Please design the middle-length strut of a snap-together toy system. It joins two hubs 37.5 mm apart.

Measured from each hub's centre, the socket's floor lies at 6.1 mm and its jaws end at 11.2. Two locking ribs with 45° flanks stand at 8.2, leaving 2.85 mm between them. The jaws grip a round of 3.6 mm, and the rod is pressed in sideways by a child's fingers. The same jaws must also be able to clip across the rod's middle and stop it from turning, because the piece doubles as a hinge pin.

The worst load is at a foot: 1 N along the rod and 0.5 N sideways, the latter 29 mm beyond the jaws' ends. Yearly need: 750,000, plus 100,000 in a second colour as hinge pins.

Two socket floors at 6.1 mm leave a length of 37.5 - 12.2 = 25.3 mm. Each end is a plain 3.6 mm round for 4.8 mm, which the jaws grip. A neck with 45° flanks, 2.24 mm at its bottom and 2.1 mm from the end, takes the locking ribs, so the rod can't pull out lengthwise.

Between the ends, four grooves leave a cross of ribs 1.3 mm thick. Jaws clipped crosswise sit in these grooves and hold the rod against turning. The cross has a section modulus of about 2.9 mm³, so the foot's side load gives 0.5 × 29 / 2.9 = 5 MPa, and in the neck, 1.1 mm³, at most 0.5 × 32 / 1.1 = 15. Acetal bears both.

With 850,000 a year it is injection moulded in a tool of many impressions. The mould parts along two opposite ribs, so every groove draws without a slide.

CAD program (FreeCAD, mm):

```python
"""Amber rod. It lies along x from one end, x = 0, which bears on a socket's floor 6.1 from that hub's centre."""

import math
import FreeCAD as App
import Part
from FreeCAD import Vector


class SMALL:
    rod = 3.6  # rod diameter
    rib = 1.3  # thickness of the rod's four ribs
    end = 4.8  # round length at each end of a rod
    neck = 2.24  # neck diameter
    floor = 6.1  # socket floor, on which a rod's end bears
    root = 0.4  # radius at the jaws' roots
    lock = 8.2  # locking ribs, whose flanks wedge in the neck or the grooves
    bite = 0.06  # how far each jaw stays sprung on a rod that lies crosswise


NECK_NIP = 0.02  # of the locking ribs in a rod's neck
SPAN_AMBER = 37.5  # hub to hub


def flank_foot(g):
    """Where the two 45 degree flanks of a locking rib would meet, from the socket's middle."""
    return g.rib / math.sqrt(2) - g.bite


def rod_half(g):
    """Outline of one end of a rod, along x from 0: flange and neck, up to the shank."""
    middle, foot = g.lock - g.floor, flank_foot(g) + NECK_NIP
    r, edge = g.rod / 2, 0.65 * g.root
    radius = (g.neck / 2 - foot) / (math.sqrt(2) - 1)
    t = radius / math.sqrt(2)  # from the flanks' meeting point to the arc's ends, along x and y
    flange = [
        Vector(0, 0, 0),
        Vector(0, r - edge, 0),
        Vector(edge, r, 0),
        Vector(middle - r + foot, r, 0),
        Vector(middle - t, foot + t, 0),
    ]
    edges = [Part.makeLine(a, b) for a, b in zip(flange, flange[1:])]
    neck_end = Vector(middle + t, foot + t, 0)
    edges.append(Part.Arc(flange[-1], Vector(middle, g.neck / 2, 0), neck_end).toShape())
    edges.append(Part.makeLine(neck_end, Vector(middle + r - foot, r, 0)))
    return edges


def grooves(g, start, stop):
    """The four grooves that leave a rod its cross of ribs."""
    groove = Part.makeBox(stop - start, g.rod, g.rod, Vector(start, g.rib / 2, g.rib / 2))
    along = [e for e in groove.Edges if e.BoundBox.XLength > (stop - start) / 2]
    groove = groove.makeFillet(g.rib / 5, along)
    return [groove.rotated(Vector(0, 0, 0), Vector(1, 0, 0), angle) for angle in (0, 90, 180, 270)]


def rod_long(span, first=SMALL):
    return span - first.floor - SMALL.floor


g = SMALL
long = rod_long(SPAN_AMBER)
fluted_from = g.end

half = rod_half(g)
other = [e.mirror(Vector(long / 2, 0, 0), Vector(1, 0, 0)) for e in reversed(half)]
shank_from = g.lock - g.floor + g.rod / 2 - flank_foot(g) - NECK_NIP
shank = Part.makeLine(Vector(shank_from, g.rod / 2, 0), Vector(long - shank_from, g.rod / 2, 0))
axis = Part.makeLine(Vector(long, 0, 0), Vector(0, 0, 0))
outline = Part.Wire(half + [shank] + other + [axis])

rod = Part.Face(outline).revolve(Vector(0, 0, 0), Vector(1, 0, 0), 360)
rod = rod.cut(grooves(g, fluted_from, long - fluted_from))

result = rod
Part.show(result)
```
